- The outer half of a sprung slip joint at the end of a motorcycle exhaust header.
- Datum: centre of the header tube's end, z with the gas.
- At z = 0 it joins that tube, 57.15 mm outside and 53.95 mm bore, gas-tight and for good.
- It holds an inner ring, 56.7 mm outside, that starts at z = 8.5 mm and runs out past the sleeve; the ring must find its depth by itself and is welded at its rear edge.
- The next pipe, 60.325 mm outside, slides between ring and sleeve with at most 0.6 mm of diametral play. It must stop with its end at z = 32.4 mm.
- Three springs press it there with 300 N in all.
- 850 °C gas; 6,000 a year.

Three diameters have to follow one another, each wider than the last, so one piece of 304 sheet can do it all: blanked, drawn in stages and trimmed. The bore never narrows toward the mouth, so the punch comes out. The sheet is 1.52 mm thick.

The small end is 57.15 mm outside and butts flush on the header tube. From there the bore swells to 56.9 mm over 9 mm; the ring stops on this slope. A straight seat up to z = 28 mm then holds it with 0.2 mm of play. The ring's rear edge can be welded through the small end, clear of the sliding gap.

From 28 to 33 mm a cone opens to 60.8 mm. The next pipe's edge meets it at 32.4 mm, and the springs hold it there. The band beyond guides the pipe with 0.48 mm of play. From 49 to 52 mm the mouth opens to 62 mm as a lead-in, and the sleeve ends at 55 mm.

The part in CadQuery (millimetres):

```python
"""Outlet sleeve."""

import cadquery as cq

TUBE_D = 57.15
SLEEVE_T, SLEEVE_L = 1.52, 55
SWELL_L, CONE_AT, BAND_AT, FLARE_AT, LIP_AT = 9, 28, 33, 49, 52
SEAT_BORE, BAND_BORE, LIP_BORE = 56.9, 60.8, 62
SLEEVE_BORES = [(TUBE_D - 2 * SLEEVE_T, 0), (SEAT_BORE, SWELL_L), (SEAT_BORE, CONE_AT), (BAND_BORE, BAND_AT), (BAND_BORE, FLARE_AT),
                (LIP_BORE, LIP_AT), (LIP_BORE, SLEEVE_L)]
points = SLEEVE_BORES + [(d + 2 * SLEEVE_T, z) for d, z in reversed(SLEEVE_BORES)]

result = (
    cq.Workplane("XZ")
    .polyline([(d / 2, z) for d, z in points])
    .close()
    .revolve(360, (0, 0, 0), (0, 1, 0))
)
```
